A drone's spray tank hangs between its four legs, and this piece ties it to one of them. We build 12,000 a year.

Put the datum on the leg's axis, level with the tank's fixing face. The leg is a 19.05 mm aluminium tube that leans 20 degrees from vertical, inward as it rises. The fixing face looks down; its blind M5 thread is 43.6 mm inboard of the datum. It sits in a recess of the tank 36 mm wide fore and aft, closed 60 mm inboard and open below and outboard.

Tank, liquid and batteries weigh about 16 kg together. A landing at three times their weight puts 118 N downward on each fixing. The piece has to slide along the leg during assembly and then grip it at any height, without a hole in the tube. It gets splashed with farm chemicals.

To grip a plain tube anywhere, the piece is a split collar: 19.25 mm bore, 25.5 mm outside, 32 mm long, with a 1.6 mm slit on the outboard side. Two M3 screws through ears pinch it shut. With the screws loose it slides.

A tab 18 mm wide and 4.5 mm thick reaches inboard under the tank's fixing face and takes the M5 screw from below. At the collar the load acts on a 30 mm lever: 118 N x 30 mm = 3.5 N m. The tab alone would see 58 MPa, which is too much for wet nylon over years of landings, so a 3.2 mm web runs under it, deepest at the collar.

PA6-GF30 is moulded with the leg's axis in the tool's parting plane. Two side cores form bore and slit, and the 5.5 mm hole for the tank screw is drilled.

The part in build123d (millimetres):

```python
"""Tank clamp. Its origin is on the leg's axis, level with the top of the tab."""

import math
from build123d import *

DRAFT = 0.6  # mouldings, degrees
M3_CLEAR = 3.4
M5_CLEAR = 5.5
LEG_D = 19.05
LEG_SPLAY = 20
SKID_X = 255
CUSHION_D = 36
SKID_Z = CUSHION_D / 2
FITTING_D = 25.5
FITTING_PLAY = 0.2
SLIT = 1.6
EAR_R = 17.5
EAR_D = 9
EAR_T = 5
TANK_CLAMP_L, TANK_CLAMP_EARS, TAB_T, TAB_W = 32, (-8, 8), 4.5, 18
NOTCH_Z = 252
TANK_BOLT_X = 127
BUNG_T = 2
CUT = Mode.SUBTRACT
UP = (Align.CENTER, Align.CENTER, Align.MIN)


def lean(depth, angle=DRAFT):
    return depth * math.tan(math.radians(angle))


def outline(corners, plane=Plane.XY, radius=0):
    """A sketch through corners (x, y) or (x, y, radius)."""
    if sum(a[0] * b[1] - b[0] * a[1] for a, b in zip(corners, [*corners[1:], corners[0]])) < 0:
        corners = corners[::-1]
    with BuildSketch(plane) as sketch:
        Polygon(*[c[:2] for c in corners], align=None)
        radii = {tuple(c[:2]): c[2] if len(c) > 2 else radius for c in corners}
        for r in sorted(set(radii.values()) - {0}):
            fillet([v for v in sketch.vertices() if any(radii[c] == r and math.dist(c, (v.X, v.Y)) < 1e-6 for c in radii)], r)
    return sketch.sketch


def oblong(w, h, radius=0, plane=Plane.XY, at=(0, 0)):
    return outline([(at[0] + i * w / 2, at[1] + j * h / 2) for i, j in ((-1, -1), (1, -1), (1, 1), (-1, 1))], plane, radius)


def drafted(sketch, amount, taper=DRAFT, both=False, mode=Mode.ADD):
    """Extrudes a sketch with flat and conical sides that lean in."""
    face = sketch.faces()[0]
    plane = Plane(face.center(), z_dir=face.normal_at())
    flat = plane.to_local_coords(face)
    prism = Solid.extrude_taper(flat, flat.normal_at() * abs(amount), taper)
    add([plane * (prism if side > 0 else prism.mirror(Plane.XY)) for side in ((1, -1) if both else (amount,))], mode=mode)


def rod(a, b, d, end_d=None, mode=Mode.ADD):
    """A cylinder or cone from point a to point b."""
    way = Vector(b) - Vector(a)
    with Locations(Plane(origin=a, z_dir=way).location):
        if end_d is None:
            Cylinder(d / 2, way.length, align=UP, mode=mode)
        else:
            Cone(d / 2, end_d / 2, way.length, align=UP, mode=mode)


def holes(places, d, z0, z1):
    with Locations(*[(x, y, min(z0, z1)) for x, y in places]):
        Cylinder(d / 2, abs(z1 - z0), align=UP, mode=CUT)


LEG_BORE = LEG_D + FITTING_PLAY
TAB_Z = NOTCH_Z - BUNG_T
TANK_CLAMP_X = SKID_X - lean(TAB_Z - SKID_Z, LEG_SPLAY)
SPLAYED = Rot(0, -LEG_SPLAY, 0)


def socket_bore(seat, mouth, d):
    """A tube's seat with its lead-in."""
    way = (Vector(mouth) - Vector(seat)).normalized()
    rod(seat, mouth, d, mode=CUT)
    rod(Vector(mouth) - way * 0.6, mouth, d, d + 1.2, CUT)


drilled = True

bolt, half = TANK_BOLT_X - TANK_CLAMP_X, TANK_CLAMP_L / 2
with BuildPart() as clamp:
    with Locations(SPLAYED):
        rod((0, 0, -half), (0, 0, half), FITTING_D)
    for z in TANK_CLAMP_EARS:
        drafted(oblong(EAR_R, EAR_D, 4, Plane(SPLAYED * Plane.XZ.location), ((EAR_R + EAR_D) / 2, z)), EAR_T, both=True)
    drafted(outline([(0, 0), (bolt - 8, 0, 1), (bolt - 8, -TAB_T, 1), (0, -TAB_T)], Plane.XZ), TAB_W / 2, both=True)
    drafted(outline([(-6, -2), (bolt + 4, -2), (-6, -17)], Plane.XZ), 1.6, both=True)
    with Locations(SPLAYED):
        for side in (1, -1):
            socket_bore((0, 0, 0), (0, 0, side * half), LEG_BORE)
        with Locations((EAR_R, 0, 0)):
            Box(2 * EAR_R, SLIT, TANK_CLAMP_L, mode=CUT)
        for z in TANK_CLAMP_EARS:
            rod((EAR_R, -EAR_T, z), (EAR_R, EAR_T, z), M3_CLEAR, mode=CUT)
    if drilled:
        holes([(bolt, 0)], M5_CLEAR, 1, -TAB_T - 1)

result = clamp.part
```
